Carry 63 A from a terminal to a fixed contact in a transfer switch, in a chamber 9.4 mm wide between its ribs. Heights are from the switch's shaft axis: a 5 x 5 x 1 mm contact tip is brazed on the bar's front face at 19 mm, where the blade presses with 7 N and a case wall backs the bar up to 30 mm; a sense lead is welded on at 44.5 mm; and at 53.4 mm an M5 screw, tightened to 2 N m, bears on the front while a cage, 8.8 mm wide inside and with 2.4 mm of depth for the bar, pulls a 25 mm² wire against the back. The foot stands on a ledge at 15.7 mm, a rib that can be slotted crosses from 46.9 to 48.4 mm, and the end wall runs from 57.9 mm to a ridge at 61.3 mm by the bar's front, but its outside slopes down to 59.7 mm at the bar's back, where the wire enters; 200,000 are needed a year, for boxes at up to 40 °C.

Current and clamping both suit a flat strip, so the bar is blanked from 2 mm copper and needs no bends. Copper keeps the heat low, and the flat face is a good seat for the brazed tip.

The narrowest part that carries current is the 8 mm tongue through the cage: 63 / (8 x 2) = 3.9 A/mm². It leaves 0.4 mm at each side in the 8.8 mm cage. Below the rib the bar widens to 9.2 mm. These shoulders stop 0.1 mm under the rib, so a pull on the wire cannot draw the bar out of the case.

Beyond the cage, a 6.4 mm tab sits in the end wall and keeps the top of the bar in place. The tab is live, so it ends at 58.9 mm, inside the wall, which still holds 1 mm of it. A tab up to 60.3 mm would stand 0.6 mm out at the bar's back, where a finger can touch it. The case's slot for the tab runs right through the wall and would leave even the shorter tab's end bare, so the case's designer is asked to close it at 59.0 mm. That leaves at least 0.7 mm of wall over the tab. The foot is at 15.8 mm, which leaves 0.7 mm of copper below the tip. Its corners are rounded to 1 mm.

The part in FreeCAD (millimetres):

```python
"""Long bar."""

import math

import FreeCAD as App
import Part
from FreeCAD import Vector

RIB = 1.5
TOP = 59.2
STEP_FACE = 32.4
BAR_W = 9.2
BAR_T = 2
BAR_TONGUE = 8
BAR_TAB = 6.4
BAR_END = 15.8
BAR_DEPTH = 16.8
POCKET = 5
SOURCE_2 = (STEP_FACE - BAR_DEPTH, 53.4, 1)


def rounded(corners):
    """A face whose corners are (x, y) or (x, y, radius), anticlockwise."""
    points = [Vector(c[0], c[1], 0) for c in corners]
    turns = []
    for i, corner in enumerate(corners):
        point = points[i]
        if len(corner) == 2:
            turns.append([point])
            continue
        radius = corner[2]
        back = (points[i - 1] - point).normalize()
        ahead = (points[(i + 1) % len(points)] - point).normalize()
        half_angle = back.getAngle(ahead) / 2
        trim = radius / math.tan(half_angle)
        inward = (back + ahead).normalize()
        middle = point + inward * (radius / math.sin(half_angle) - radius)
        turns.append([point + back * trim, middle, point + ahead * trim])

    edges = []
    for i, turn in enumerate(turns):
        edges.append(Part.LineSegment(turns[i - 1][-1], turn[0]).toShape())
        if len(turn) == 3:
            edges.append(Part.Arc(*turn).toShape())
    return Part.Face(Part.Wire(edges))


def mirrored(half):
    """A whole outline from its right half, which runs upward."""
    return half + [(-c[0], *c[1:]) for c in reversed(half) if c[0]]


def bar_outline(width, foot, screw, shoulder, end):
    """A terminal bar: its tongue passes a rib and the cage, and its tab lies in the wall."""
    rib = screw - POCKET - RIB - 0.1
    return mirrored([
        (width / 2, foot, 1),
        (width / 2, rib),
        (BAR_TONGUE / 2, rib),
        (BAR_TONGUE / 2, shoulder),
        (BAR_TAB / 2, shoulder),
        (BAR_TAB / 2, end, 0.5),
    ])


LONG_BAR = bar_outline(BAR_W, BAR_END, SOURCE_2[1], TOP - 1.4, TOP - 0.3)  # the live tab ends inside the wall

result = rounded(LONG_BAR).extrude(Vector(0, 0, BAR_T))
Part.show(result)
```
